In a robot joint's output, this part clamps the inner ring of a crossed roller bearing and carries the cup of a strain wave gear. Take the bearing's gear-side face as datum: its bore is 90 mm, the output hub inside it ends 5 mm below that face, and the cup's boss, 55 mm across, must sit centred 2 mm above it, with eight M8 screws on a 40 mm circle that run through the boss into the hub; the cup's thin floor begins at 6.2 mm, and a 15 mm tube passes through the middle. The joint peaks at 430 N m in both directions, runs in grease, and 120 are needed a year.

The bearing must be gripped before anything else touches. So the part's spigot reaches only 4.8 mm into the 5 mm space above the hub. The 0.2 mm left over keeps the collar pressing on the bearing's ring as the screws tighten.

The spigot is 89.98 for the 90 bore. The collar is 100 across and 3 thick, 3.2 mm clear of the cup's flexing floor. A recess of 55.02, 1 deep, centres the boss within 0.02, which the gear needs to run evenly.

Torque passes by friction. On the 40 mm circle, 430 N m is 21.5 kN, and eight M8 at 20 kN each hold 24 kN at a friction of 0.15. That preload is why I use 7075-T6, and it takes screws of class 12.9, as 8.8 gives only about 17 kN. The friction needs dry faces: greased, at 0.1, they would hold 16 kN and slip. So hub, part and boss are degreased before they are screwed together, and the gear is greased after. It is turned from both ends, drilled with 9 mm holes in a jig and anodised with spigot and recess masked, as a film of 0.01 to 0.02 would take up half or all of their play.

CAD program (build123d, mm):

```python
"""Large inner press ring. The bearing's gear-side face, the brief's datum, lies at z = -65, and the gear is toward +z."""

import math
from dataclasses import dataclass
from build123d import *

CLEAR = {3: 3.4, 4: 4.5, 5: 5.5, 6: 6.6, 8: 9}  # ISO 273 clearance holes
PILOT, NIP = 0.02, 0.2  # play of the pilots that centre a gear, fine-turned to H6/h5; the gap left between spigot and hub, so that the collar grips the bearing first


@dataclass(frozen=True)
class Joint:
    """One size of joint. Its axis is z, with the output below and the cap above; its branch runs along x."""

    name: str
    cover: float  # diameters of barrel and branch, over the cover and over the housing
    cover_neck: float
    barrel: float
    neck: float
    room: float  # cored room round the motor
    front: float  # from the branch's axis to the output face and the cap's edge
    top: float
    dome: float  # rise of the cap's middle
    branch: float  # from the joint's axis to the branch's face and the cables' drop
    drop: float
    slant: float  # of the cap's seam
    skirt: tuple  # where the cover laps over the next one: bore, length
    spigot: tuple  # diameter, depth, screw, count
    bearing: tuple  # crossed rollers: bore, outside, width
    press_ring: tuple  # thickness, screw, count
    gear_room: float
    spline: tuple  # circular spline: outside, width, bolt circle, screw, count
    cup: tuple  # flexspline: outside, length
    boss: tuple  # its boss: bore, outside, thickness, bolt circle, screw, count
    motor: tuple  # stator's outside, its bore, rotor's bore, length
    can: tuple  # motor housing: outside, flange's diameter, its thickness, bolt circle, screw
    leads: tuple  # the motor's three cores: diameter, radius of their slot
    ledge: tuple  # the housing's ledge between gear and motor: thickness, bore
    torque: tuple  # N m: rated, from the motor at 75% efficiency; peak, within what the gear set repeats

    @property
    def seat(self):
        return self.press_ring[0] - self.front

    @property
    def shoulder(self):
        return self.seat + self.bearing[2]

    @property
    def hub(self):
        return self.shoulder - 5

    @property
    def cup_floor(self):
        return self.shoulder + 2

    @property
    def mesh(self):
        return self.cup_floor + self.cup[1]

    @property
    def front_bearing(self):
        return self.mesh + SHAFT_SEAL[2]

    @property
    def shelf(self):
        return self.mesh + self.ledge[0]

    @property
    def stator(self):
        start = self.shelf + PLATE_COLLAR + 2
        return start, start + self.motor[3]

    @property
    def window(self):
        return self.spline[0] / 2 + 4

    @property
    def rear(self):
        return self.stator[1] + MOTOR_BEARING[2] + 2

    @property
    def rear_bearing(self):
        return self.rear - 1 - PRELOAD_SPRING[2] - MOTOR_BEARING[2]

    @property
    def rim(self):
        return self.rear + CAP_SEAT - RIM_DROP


LARGE = Joint("Large", cover=160, cover_neck=150, barrel=150, neck=138, room=138, front=87, top=86, dome=11, branch=87, drop=59, slant=19, skirt=(151, 5.5),
              spigot=(120, 13, 5, 8), bearing=(90, 130, 16), press_ring=(6, 4, 8), gear_room=124, spline=(110, 14, 100, 5, 16), cup=(83, 39),
              boss=(26, 55, 5, 40, 8, 8), motor=(85, 56, 40, 48), can=(90, 109, 4, 100, 4), leads=(2.7, 38), ledge=(12, 80), torque=(270, 430))
PLATE_COLLAR = 2
MOTOR_BEARING = (25, 37, 7)
SHAFT_SEAL = (25, 32, 4)
PRELOAD_SPRING = (32, 36.6, 0.6)
STANDOFF = 14
BOARD = 1.6
CABLE_PLATE = 1.5
RIM_DROP = 8
BOARD_TOP = STANDOFF + BOARD
CAP_SEAT = BOARD_TOP + STANDOFF + CABLE_PLATE
CUT = Mode.SUBTRACT
HERE = Location()
WAYS = {"+X": (1, 0, 0), "-X": (-1, 0, 0), "+Y": (0, 1, 0), "-Y": (0, -1, 0), "+Z": (0, 0, 1), "-Z": (0, 0, -1)}
HOLES = []  # the hole table: seat, diameter, depth, counterbore, countersink


def polar(radius, angle):
    return radius * math.cos(math.radians(angle)), radius * math.sin(math.radians(angle))


def circle(d, count, start=0):
    return [polar(d / 2, start + 360 * k / count) for k in range(count)]


def on(face, level, points=((0, 0),)):
    """Seats on the face that looks that way; a seat's z points out of the work."""
    axis = "XYZ".index(face[1])
    return [Plane((*p[:axis], level, *p[axis:]), x_dir=(0, 1, 0) if axis == 0 else (1, 0, 0), z_dir=WAYS[face]).location for p in points]


def outline(points, radius=0):
    """A sketch through (x, y) or (x, y, corner radius)."""
    area = sum(a[0] * b[1] - a[1] * b[0] for a, b in zip(points, [*points[1:], points[0]]))
    with BuildSketch() as sketch:
        Polygon(*[p[:2] for p in (points if area > 0 else points[::-1])], align=None)
        for x, y, r, *_ in [(*p, radius) for p in points]:
            if r:
                fillet(sketch.vertices().sort_by_distance((x, y, 0))[0], r)
    return sketch.sketch


def turned(points, lead=0.3, mode=Mode.ADD, place=HERE):
    """Revolves a profile of (diameter, z) or (diameter, z, corner radius); square outside corners get a lead-in chamfer."""
    rim = [Vector(p[0] / 2, p[1]) for p in points]
    sense = math.copysign(1, sum(a.cross(b).Z for a, b in zip(rim, rim[1:] + rim[:1])))
    profile = []
    for given, a, b, c in zip(points, rim[-1:] + rim, rim, rim[1:] + rim[:1]):
        into, out = (b - a).normalized(), (c - b).normalized()
        size = min(lead, 0.6 * (b - a).length, 0.6 * (c - b).length)
        if size and b.X and len(given) == 2 and sense * into.cross(out).Z > 0.999:
            profile += [(p.X, p.Y) for p in (b - into * size, b + out * size)]
        else:
            profile.append((b.X, b.Y, *given[2:]))
    revolve(place * Plane.XZ.location * outline(profile), Axis.Z.located(place), mode=mode)


def holes(d, seats, depth, counterbore=None, countersink=0):
    """Holes at the seats; counterbore is (diameter, depth), countersink its diameter at 90 degrees."""
    HOLES.extend((seat, d, depth, counterbore, countersink) for seat in seats)
    mouth = [(d, 0)]
    if counterbore:
        mouth = [(counterbore[0], 0), (counterbore[0], -counterbore[1]), (d, -counterbore[1])]
    if countersink:
        mouth = [(countersink, 0), (d, (d - countersink) / 2)]
    with BuildPart(mode=Mode.PRIVATE) as drill:
        turned([(0, 0), *mouth, (d, -depth), (0, -depth)], 0)
    with Locations(*seats):
        add(drill.part, mode=CUT)


def cup_bolts(s):
    return circle(s.boss[3], s.boss[5])


s = LARGE

bore, pilot, face = s.bearing[0], s.boss[1] + PILOT, s.hub + NIP
with BuildPart() as part:
    turned([(16, face), (bore - PILOT, face), (bore - PILOT, s.shoulder), (bore + 10, s.shoulder), (bore + 10, s.cup_floor + 1),
            (pilot, s.cup_floor + 1), (pilot, s.cup_floor), (16, s.cup_floor)])
    holes(CLEAR[s.boss[4]], on("+Z", s.cup_floor, cup_bolts(s)), s.cup_floor - face)

result = part.part
```
